A pool robot steers with side jets, and the left one leaves through this part, which fills a hole in the outer shell. With x forward (front axle at 150), z up from the floor and y out from the middle plane, in mm, the jet's duct ends in a face that leans inward by 0.5 degrees, from y 121.7 at the foot of its mouth to y 121.4 at the top; the mouth lies 0.9 inside the corners (31, 207.8), (43, 224), (75.5, 220), (78, 186.8), (38, 194.8). The hole lies about 2.4 inside the corners (16.5, 207), (40.7, 235), (86.8, 227.6), (98.5, 175.8), (34, 189.8), in a wall 2.8 thick whose outside leans from y 159 at z 180 to y 144 at z 230. Water pushes it outward with up to 20 N; it is in plain sight and in the sun, and goes in from outside by hand. 30,000 a year.

Duct and hole face the same way, sideways, so I run frame, funnel and vanes in that direction, and they leave one mould together. Two small slides form the grooves at the barbs. ASA stands the sun.

The funnel starts 0.3 mm from the duct's end at the foot of the mouth and 0.6 mm at the top, with the same five-cornered mouth, and widens toward the shell. Three bent vanes, up to 2.3 mm thick, cross it 5 to 8 mm apart; they guard the opening and stiffen the frame. Near the outside the passage steps out to its full width.

The frame overlaps the hole by about 2.4 mm all round, follows the leaning shell and stands 2 mm proud of it, which hides the joint. Against the 20 N push, two barbs, one near the top and one near the bottom, catch 0.5 mm behind the wall. It is pushed in and needs no screws.

The part in CadQuery (millimetres):

```python
"""Left louvre."""

import math
import cadquery as cq

WALL = 2.8  # shells and covers
NOSE_ROWS = [
    (80, [(0, 210), (55, 206), (105, 194), (140, 175), (160, 146), (166, 100), (167, 50), (167, -10)]),
    (141, [(0, 197), (55, 193), (103, 181), (138, 163), (157, 136), (163, 95), (164, 50), (164, -10)]),
    (180, [(0, 181), (55, 177), (101, 166), (134, 149), (152, 125), (158, 90), (159, 48), (159, -10)]),
    (207, [(0, 166), (54, 162), (98, 152), (128, 138), (144, 117), (151, 86), (153, 46), (153, -10)]),
    (230, [(0, 159), (52, 156), (94, 147), (121, 134), (135, 114), (142, 84), (144, 45), (144, -10)]),
    (248, [(0, 155), (50, 152), (88, 143), (112, 130), (125, 111), (131, 83), (134, 44), (135, -10)]),
    (264, [(0, 152), (46, 149), (80, 140), (100, 127), (110, 108), (116, 82), (119, 43), (120, -10)]),
]
LOUVRE = [(16.5, 207, 6), (40.7, 235, 6), (86.8, 227.6, 7), (98.5, 175.8, 6), (34, 189.8, 7)]
FUNNEL_IN, FUNNEL_OUT, FUNNEL_STEP = 122, 162, 8
FUNNEL = [[(31, 207.8, 3), (43, 224, 3), (75.5, 220, 3), (78, 186.8, 3), (38, 194.8, 3)], [(21, 207.4, 4), (42, 234, 4), (87, 225, 4), (93, 181.6, 4), (36.9, 193.7, 4)]]
LOUVRE_BARBS = [(68, 80, 153.2, [(-155, 187), (-155, 178), (-158.9, 178), (-158.1, 187)]), (20, 40, 142.2, [(-146.3, 217), (-143.1, 225), (-146.4, 225), (-149.6, 217)])]
VANES = [[(24, 221.3), (75.6, 212), (84, 175)], [(16, 213), (69, 204), (76.5, 177)], [(16, 203.4), (63, 195), (68.5, 178)]]
SIDE = "XZ"  # sketch in x, z; depth runs toward -y, the right side, where the part is drawn before it is mirrored to the left
END = "YZ"  # sketch in y, z; depth is x


def tan(degrees):
    return math.tan(math.radians(degrees))


def outline(corners, depth, inset=0.0):
    """A closed side outline at depth through corners (x, z, radius), moved inward by inset."""
    points = [cq.Vector(c[0], c[1]) for c in corners]
    way = math.copysign(1, sum(a.cross(b).z for a, b in zip(points, points[1:] + points[:1])))
    sketch = cq.Workplane(SIDE).workplane(offset=depth)
    for k, (p, corner) in enumerate(zip(points, corners)):
        a, b = (p - points[k - 1]).normalized(), (points[(k + 1) % len(points)] - p).normalized()
        left_a, left_b = cq.Vector(-a.y, a.x), cq.Vector(-b.y, b.x)
        p = p + (left_a + left_b) * (way * inset / (1 + a.dot(b)))
        run = [p]
        if corner[2]:
            turn = math.atan2(a.cross(b).z, a.dot(b))
            radius = max(corner[2] - inset * way * math.copysign(1, turn), 0.3)
            back = radius * math.tan(abs(turn) / 2)
            run = [p - a * back, p + (b - a).normalized() * (radius / math.cos(turn / 2) - radius), p + b * back]
        sketch = sketch.lineTo(run[0].x, run[0].y) if k else sketch.moveTo(run[0].x, run[0].y)
        if len(run) > 1:
            sketch = sketch.threePointArc((run[1].x, run[1].y), (run[2].x, run[2].y))
    return sketch.close()


def prism(corners, start, end, draft, inset=0.0):
    """A side outline extruded from depth start to end; it narrows by draft on the way."""
    first = outline(corners, start, inset).val()
    last = outline(corners, end, inset + abs(end - start) * tan(draft)).val()
    return cq.Solid.makeLoft([first, last], True)


def net(rows, wall):
    """The points of rows that lie across z, mirrored about y = 0 and moved inward by wall."""
    lines = []
    for k, (level, half) in enumerate(rows):
        before, after = rows[max(k - 1, 0)], rows[min(k + 1, len(rows) - 1)]
        points = []
        for i, p in enumerate(half):
            along = cq.Vector(half[min(i + 1, len(half) - 1)]) - cq.Vector(half[i - 1]) if i else cq.Vector(1, 0)
            inward = cq.Vector(along.y, -along.x).normalized()
            lean = (cq.Vector(after[1][i]) - cq.Vector(before[1][i])).dot(inward) / (after[0] - before[0])
            points.append(cq.Vector(p) + inward * (wall * math.hypot(1, lean)))
        points = [cq.Vector(-p.x, p.y) for p in points[:0:-1]] + points
        lines.append([cq.Vector(p.y, p.x, level) for p in points])
    return lines


def smooth(lines):
    """One fair surface through lines of points."""
    lines = [cq.Edge.makeSpline(line).positions([k / 40 for k in range(41)]) for line in lines]
    columns = [cq.Edge.makeSpline(list(column)).positions([k / 20 for k in range(21)]) for column in zip(*lines)]
    return cq.Face.makeSplineApprox(columns, 0.08, minDeg=3, maxDeg=3)


def nose_skin(wall=0.0):
    """The nose around the louvre, as a block under its smooth surface; with wall, the room inside it."""
    block = cq.Workplane("XY", origin=(0, -180, 165)).box(120, 120, 85, centered=False)
    return block.split(smooth(net(NOSE_ROWS, wall))).solids(">Y").val()


def louvre_hole(inset=0.0):
    return prism(LOUVRE, FUNNEL_OUT + 8, FUNNEL_IN + 6, 0.6, 2.2 + inset)


def funnel(inset=0.0):
    return cq.Solid.makeLoft([outline(corners, y, inset).val() for corners, y in zip(FUNNEL, (FUNNEL_IN, FUNNEL_OUT))], True)


def vane(points, half=1.15):
    a, b, c = (cq.Vector(p) for p in points)
    na, nc = (cq.Vector(-d.y, d.x).normalized() * half for d in (b - a, c - b))
    mitre = (na + nc) * (1 / (1 + na.dot(nc) / half**2))
    corners = [(a + na, 0), (b + mitre, 4.5), (c + nc, 0), (c - nc, 0), (b - mitre, 2.5), (a - na, 0)]
    return prism([(p.x, p.y, r) for p, r in corners], FUNNEL_IN, FUNNEL_OUT, 0.6)


def louvre_barb(x0, x1, crest, groove):
    """It catches 0.5 behind the nose's wall."""
    wedge = prism(LOUVRE, crest, crest - 3, 17, 1.9).fuse(prism(LOUVRE, crest, crest + 4.5, 0.6, 1.9))
    z0, z1 = groove[0][1], groove[1][1]
    band = cq.Workplane(SIDE).moveTo((x0 + x1) / 2, (z0 + z1) / 2).rect(x1 - x0, abs(z1 - z0)).extrude(260, both=True)
    return wedge.intersect(band.val())


def barb_groove(x0, x1, groove):
    return cq.Workplane(END).workplane(offset=x0).polyline(groove).close().extrude(x1 - x0).val()


def make_right_louvre():
    rim = outline(LOUVRE, FUNNEL_IN + 10).extrude(FUNNEL_OUT - FUNNEL_IN - 6).val()
    louvre = rim.cut(nose_skin(-0.03)).fuse(louvre_hole(0.05).cut(nose_skin(WALL + 0.3)), funnel(-1.9))
    louvre = louvre.fuse(*[louvre_barb(*barb) for barb in LOUVRE_BARBS])
    louvre = louvre.cut(*[barb_groove(x0, x1, groove).cut(louvre_hole(0.05)) for x0, x1, _, groove in LOUVRE_BARBS])
    louvre = louvre.intersect(nose_skin(-2))
    vanes = cq.Compound.makeCompound([vane(v) for v in VANES]).intersect(nose_skin(0.4))
    return louvre.cut(funnel(0.9).fuse(funnel().cut(nose_skin(FUNNEL_STEP))).cut(vanes))


result = cq.Workplane(obj=make_right_louvre()).mirror("XZ")
```
